Design the driven gear for the forearm roll of a welding robot. It turns the input of a large-bore reducer, while a hose tube passes through its centre.

Positions run along the axis from the end face of the reducer's input, positive toward the motor.

- Reducer input: 71.96 mm outside, 55 bore, six M3 threads 9 deep on a 63.5 mm circle.
- Motor pinion: 36 teeth, module 1.5, 20°, from -3 to +10, axis 82.5 mm away.
- Hose tube: 54 mm outside, turning at another speed.
- Screw heads of the reducer's case reach -4, on a 103 mm circle; a cover closes the room at +18; the room is 118 mm across.
- Peak torque 3.8 N m, top speed 2350 rpm, in grease.

Three hundred are needed a year. Tooth flanks cannot be ground.

The centre distance leaves 110 - 36 = 74 teeth and a blank of 114 mm, 2 mm clear of the room all round.

Strength is no question: 3.8 / 0.0555 gives 68 N at the teeth. Speed is, since the pitch line runs at 13.7 m/s. I choose 16MnCr5, hobbed and case-hardened, with ground seats. The flanks stay as hobbed, so noise has to be tested. Grease usually serves only up to some 6 to 8 m/s, since faster teeth fling it off, so the flanks' wear and warmth have to be tested too.

The gear is as wide as its pinion, 13 mm, and ends at -3, which leaves 1 mm to the case's screw heads. A 72 mm recess, 3 mm deep, centres it on the reducer's input. The remaining 10 mm web has a 56 mm bore, 1 mm clear of the hose tube. Six M3 screws pass through it from the motor side. Their heads reach +13, well short of the cover at +18, so they stand on the face and need no counterbores.

The part in CadQuery (millimetres):

```python
"""Roll gear. The end face of the reducer's input lies at z = 82 and the motor toward -z, so a position in the brief is 82 - z."""

import math
import cadquery as cq

LEAD_IN = 0.5
BACKLASH = 0.08
CLEAR = {3: 3.4, 4: 4.5, 5: 5.5, 6: 6.6, 8: 9, 10: 11, 12: 13.5, 16: 18}
MODULE = 1.5
ROLL_TEETH = (74, 36)
ROLL_GEAR_X = (72, 85)
ROLL_IN = 82
ROLL_INPUT = 72
ROLL_BORE = 55
ROLL_GEAR_SCREWS = (63.5, 6)  # pitch circle diameter, count


def cut_teeth(blank, module, teeth, z0, z1):
    """Involute spur teeth of 20 degrees in a blank, one of them on the x axis."""
    pitch = module * teeth / 2
    base, root, tip = pitch * math.cos(math.radians(20)), pitch - 1.25 * module, pitch + 1.1 * module

    def roll(r):
        angle = math.acos(min(1, base / r))
        return math.tan(angle) - angle

    def at(r, k, side):
        half = (math.pi * module / 2 - BACKLASH) / (2 * pitch) + roll(pitch) - roll(r)
        a = math.tau * k / teeth + side * half
        return r * math.cos(a), r * math.sin(a)

    outline = cq.Workplane("XY", origin=(0, 0, z0)).moveTo(*at(root, 0, -1))
    for k in range(teeth):
        if k:
            outline = outline.lineTo(*at(root, k, -1))
        outline = (
            outline.threePointArc(at(pitch, k, -1), at(tip, k, -1))
            .lineTo(*at(tip, k, 1))
            .threePointArc(at(pitch, k, 1), at(root, k, 1))
        )
    return blank.intersect(outline.close().extrude(z1 - z0))


def over_teeth(module, teeth):
    return module * (teeth + 2)


# the blank, with every outer corner chamfered
blank = (
    cq.Workplane("XY", origin=(0, 0, ROLL_GEAR_X[0]))
    .circle(over_teeth(MODULE, ROLL_TEETH[0]) / 2)
    .circle((ROLL_BORE + 1) / 2)
    .extrude(ROLL_GEAR_X[1] - ROLL_GEAR_X[0])
    .cut(
        cq.Workplane("XY", origin=(0, 0, ROLL_IN))
        .circle(ROLL_INPUT / 2)
        .extrude(ROLL_GEAR_X[1] - ROLL_IN)
    )
    .edges(cq.selectors.RadiusNthSelector(0) + cq.StringSyntaxSelector("<Z or >Z"))
    .chamfer(LEAD_IN)
)

# screw holes
blank = (
    blank.faces("<Z")
    .workplane(origin=(0, 0, ROLL_GEAR_X[0]))
    .polarArray(ROLL_GEAR_SCREWS[0] / 2, 30, 360, ROLL_GEAR_SCREWS[1])
    .hole(CLEAR[3])
)

result = cut_teeth(blank, MODULE, ROLL_TEETH[0], *ROLL_GEAR_X)
```
